Running on a Tr10 × 2 screw, this nut carries one end of a robot joint's spring load along a slot 19.1 mm wide in a 6 mm plate. With the screw's axis as datum and x pointing away from the plate, the plate lies between x = −4.5 and −10.5 mm; a 6 mm pivot shaft comes from the plate's side along x, ends at −6.6 mm and swings up to 37° each way, pressing sideways with 315 N from the springs and with 680 N when 44 N m puts the joint on its hard stop at the softest setting, and a 3 mm sensor pin enters square to the slot at x = 0, ending 6 mm from the axis. Thrust along the screw reaches 260 N in adjustment and 515 N on that stop. Bearings leave 15 mm for its length at either end of travel, and twelve are needed each year.

It slides on the plate, turns on the pivot and runs on steel threads, so I make it of phosphor bronze: milled outside, threaded on the lathe, with the pivot's and pin's seats milled last.

The flats are 19 mm apart and run from x = −11.5 to 2.5, right through the plate and 1 mm beyond. The pivot's force therefore meets the slot's wall squarely instead of tipping the nut. 315 N over 6 × 14.8 mm is 3.5 MPa, and the hard stop's 680 N is 7.7 MPa. Beyond the flats the body tapers, since nothing bears there.

The pivot's blind hole is 6 mm wide with its floor at −6.1, which leaves 0.5 mm of end play and 0.85 mm of metal over the thread's root. The shaft bears there at about 11 MPa while the springs work. On the hard stop, push and thrust together make 850 N and 29 MPa, which the bronze bears, as the shaft is then at rest. The pin's hole is 3.4 mm, loose enough round the pin not to drag. Its floor lies 5.7 mm from the axis, which gives the pin 0.3 mm of end play. With the floor at 6 mm, just where the pin ends, it would have none and could rub there, as the nut alone shifts 0.05 mm either way in its slot. The deeper hole leaves 0.45 mm of metal over the thread's root, enough under a pin that only moves a sensor; 0.5 mm of play would leave only 0.25 mm.

A length of 14.8 mm uses the room. The thread's mouths are countersunk to 10.8 mm to avoid a feather edge, and some six turns still carry the thrust, at about 1.5 MPa in adjustment and 3 MPa on the hard stop.

CAD program (FreeCAD, mm):

```python
"""Leadscrew nut. Its flats run in the plate's slot; the pivot shaft swings in the face at -x, the potentiometer's pin in the flat at +y."""

import math
import FreeCAD as App
import Part
from FreeCAD import Vector

PIVOT = 6
LEAD = 2
THREAD_GROOVE = 0.6
THREAD_ANGLE = 30
NUT_FLATS, NUT_LENGTH, NUT_FLOOR, NUT_BORE, NUT_ROOT, BACKLASH = 19, 14.8, 6.1, 8, 10.5, 0.15
NUT_INNER, NUT_OUTER, NUT_SHOULDER, NUT_TOP = 11.5, 8, 2.5, 6  # its flats reach through the plate, so the pivot loads them squarely
NUT_MOUTH = 10.8  # countersunk, so that the thread starts without a feather edge
SCREW_PROUD = 4.5  # the leadscrew's axis, outside the plate's face
POT_WIDTH = 9
POT_PIN = 3
POT_PIN_END, POT_PIN_PLAY = 6, 0.3  # where the pin ends, from the screw's axis; its end play, which leaves 0.45 over the thread's root


def bore(d, depth, at, along):
    return Part.makeCylinder(d / 2, depth, Vector(*at), Vector(*along))


def thread_groove(root, top, width, turns):
    """Right-handed turns of a trapezoidal groove, from z = 0: width at the radius root, and open at the radius top."""
    mouth = width / 2 + abs(top - root) * math.tan(math.radians(THREAD_ANGLE / 2))
    corners = [(root, -width / 2), (top, -mouth), (top, mouth), (root, width / 2)]
    end = Part.Face(Part.makePolygon([Vector(x, 0, z) for x, z in corners + corners[:1]]))
    faces = [end, end.translated(Vector(0, 0, turns * LEAD))]
    for k in range(turns):
        helices = [Part.makeHelix(LEAD, LEAD, x).translated(Vector(0, 0, z + k * LEAD)).Edges[0] for x, z in corners]
        faces += [Part.makeRuledSurface(a, b) for a, b in zip(helices, helices[1:] + helices[:1])]
    skin = Part.makeCompound(faces)
    skin.sewShape()
    return Part.makeSolid(skin.Shells[0])


POT_PIN_AT, POT_PIN_FLOOR, POT_PIN_HOLE = POT_WIDTH / 2 - SCREW_PROUD, POT_PIN_END - POT_PIN_PLAY, POT_PIN + 0.4


def nut_outline():
    half = [(-NUT_INNER, -NUT_FLATS / 2), (NUT_SHOULDER, -NUT_FLATS / 2), (NUT_OUTER, -NUT_TOP / 2)]
    corners = half + [(x, -y) for x, y in half[::-1]]
    return Part.Face(Part.makePolygon([Vector(x, y, -NUT_LENGTH / 2) for x, y in corners + corners[:1]]))


turns = math.ceil(NUT_LENGTH / 2 / LEAD) + 1
thread = thread_groove(NUT_ROOT / 2, NUT_BORE / 2 - 0.2, THREAD_GROOVE + BACKLASH, 2 * turns - 1)

nut = nut_outline().extrude(Vector(0, 0, NUT_LENGTH))
nut = nut.makeFillet(0.5, [e for e in nut.Edges if e.BoundBox.ZLength > NUT_LENGTH / 2])
nut = nut.cut(bore(NUT_BORE, NUT_LENGTH, (0, 0, -NUT_LENGTH / 2), (0, 0, 1)))
mouths = [e for e in nut.Edges if isinstance(e.Curve, Part.Circle) and abs(e.Curve.Radius - NUT_BORE / 2) < 1e-4]
nut = nut.makeChamfer((NUT_MOUTH - NUT_BORE) / 2, mouths)
nut = nut.cut([
    bore(PIVOT, NUT_FLATS, (-NUT_FLOOR, 0, 0), (-1, 0, 0)),
    bore(POT_PIN_HOLE, NUT_FLATS, (POT_PIN_AT, POT_PIN_FLOOR, 0), (0, 1, 0)),
])
nut = nut.cut(thread.translated(Vector(0, 0, (0.5 - turns) * LEAD)))

result = nut
Part.show(result)
```
